Two sheets of a model sailboat's jib go below through the side decks, one on each side. Each needs a fairlead that turns the cord and lets in as little water as possible, because this spot dips under when the boat heels.

Measured from the deck's top:

- The cord is 0.6 mm thick. It comes from an eye 200 mm forward, 3.4 mm above the deck, and turns straight down.
- Its pull is up to 39 N.
- Deck and backing pad together are 7.5 mm thick, both plywood, and may be bored to suit.
- Below, the cord runs in a stainless tube of 3 mm outside diameter. The tube comes up vertically and ends 1.7 mm below the deck's top. It has to be held there and sealed.
- The hatch lid's edge is 10 mm inboard, the deck's edge 16 mm outboard.

The cord is often wet and gritty, and runs in and out all day.

A wet, gritty cord saws into soft edges, so the fairlead needs a hard, smooth mouth. I turn it from aluminium bar and hard anodise it.

The cord bends through about a right angle at the top. The bore opens there in two cones to 4.4 mm, which spreads the bend. Below them it narrows to 1.2 mm for some 3.4 mm. That is twice the cord's thickness, and the gap is packed with grease to keep most of the water out.

From 1.5 mm below the deck's top the bore widens to a socket of 3.1 mm, 6 mm deep, in which the tube is bonded. A short cone leads the cord from one to the other.

Outside, a 6 mm shank fills the full 7.5 mm of deck and pad. The 39 N then press on 6 × 7.5 = 45 mm² of wood, 0.9 MPa on average. But they pull at the head's top, 4 mm above the deck, and so tilt the shank too: 39 × (4 + 3.75) = 302 N mm, which adds 6 × 302 / (6 × 7.5²) = 5.4 MPa at the deck's top. That makes about 6 MPa there, even with no help from the head, and plywood bears well over 20 MPa under a pin. The head is 9 mm wide and 4 mm high, well clear of the lid.

The part in CadQuery (millimetres):

```python
"""Jib fairlead."""

import math
import cadquery as cq

SKIN = 1.5
LEAD_SHANK = 6
LEAD_BORE = 1.2
LEAD_MOUTH, LEAD_THROAT = 4.4, 2.3  # a fairlead's bore opens in two cones, of 120 and 60 degrees
LEAD_PAD_T = 6
JIB_GUIDE_D = 3


def tan(a):
    return math.tan(math.radians(a))


def fairlead_profile(d, height, down, socket=None):
    """The narrow bore is packed with grease, and flares at the top; below it flares too, or is a socket for a guide."""
    shank, knee = LEAD_SHANK / 2, (LEAD_MOUTH - LEAD_THROAT) / 2 / tan(60)
    flare = [(LEAD_MOUTH / 2, 0), (LEAD_THROAT / 2, knee), (LEAD_BORE / 2, knee + (LEAD_THROAT - LEAD_BORE) / 2 / tan(30))]
    outside = [(shank - 0.3, -down), (shank, 0.3 - down), (shank, 0), (d / 2, 0), (d / 2, height / 2), ((d - height) / 2, height)]
    foot = ([(LEAD_BORE / 2, (socket - LEAD_BORE) / 2 / tan(59) - SKIN), (socket / 2, -SKIN), (socket / 2, 0.5 - down), (socket / 2 + 0.5, -down)] if socket
            else [(r, depth - down) for r, depth in flare[::-1]])
    return outside + [(r, height - depth) for r, depth in flare] + foot


JIB_LEAD_SOCKET = JIB_GUIDE_D + 0.1
JIB_LEAD = fairlead_profile(9, 4, SKIN + LEAD_PAD_T, JIB_LEAD_SOCKET)

result = cq.Workplane("XZ").polyline(JIB_LEAD).close().revolve(360, (0, 0, 0), (0, 1, 0))
```
